If a robot's control fails, a lug on the moving link must run into something that stops it: one such stop in the base, two in the column.

- Each stands square on a machined boss 36 mm or more across, with solid metal to 50 mm below its face. One boss is cast iron, two are cast aluminium.
- A polyurethane sleeve, 55 mm long, is stretched over the part as a cushion. Its bore follows the part.
- The lug can strike as far as 55 mm above the boss. Free height is 60 mm.
- Drive at peak torque: 7.6 kN there, without lasting damage.
- Runaway at full speed: 770 J. The part may be ruined but must not snap, and must then come out from the free end.
- Dry, indoors, some splashes.
- 3,000 a year.

7.6 kN at 55 mm is about 420 N m. A 20 mm pin sees 420,000 / 785 = 535 MPa, which tempered 42CrMo4 bears. At 16 mm it would be over 1,000 MPa and would yield under the drive alone.

The runaway is taken by bending. A 20 mm pin absorbs about 20 J a degree (20³/6 × 850 MPa × π/180), so 770 J bends it by some 40°. That calls for tough steel, not hard steel, and for no notch where it bends. So the pin has one diameter from end to end, without head or shoulder.

It is 100 mm long: 44 mm pressed into the boss and 56 mm free, just enough for the sleeve. It is turned 0.05 mm over 20 for the press fit, and blackened. The free end tapers by 1 mm over 3 mm, so that the sleeve can be stretched over it. It has no thread there for pulling a bent pin, because the usual M6 would be far too weak. At 0.05 mm over, an aluminium boss presses on the pin with about 90 MPa and holds it with 90 × π × 20 × 44 × 0.15 = 37 kN; cast iron holds it with some 50 kN. An M6 screw bears under 20 kN even in class 12.9, and a bent end gives it no straight pull.

So the end is plain, and the service instructions must give another way: saw the bent pin off at the boss, drill and tap the stub M12, 25 mm deep, and draw it with a class 10.9 screw, which bears 70 kN. In the base, 60 mm of free height is too little for this, so there the column has to come off first.

CAD program (CadQuery, mm):

```python
"""Stop pin. Its socket end is at z = 0, the boss's face at z = 44 and its free end at z = 100."""

import cadquery as cq

LEAD_IN = 0.5
STOPS = {"Stop pin": (20, 44, 56)}  # diameter, length in the socket and out of it


def stop_pin(d, socket, free):
    """Of one diameter, so that no notch lies where it bends, and without a puller thread, which couldn't draw it once bent"""
    length = socket + free
    r = (d + 0.05) / 2
    nose = (1, 3)  # taper of the far end: across, long
    return (
        cq.Workplane("XZ")
        .polyline([(0, 0), (r - LEAD_IN, 0), (r, LEAD_IN), (r, length - nose[1]), (r - nose[0], length), (0, length)])
        .close()
        .revolve(360, (0, 0, 0), (0, 1, 0))
    )


result = stop_pin(*STOPS["Stop pin"])
```
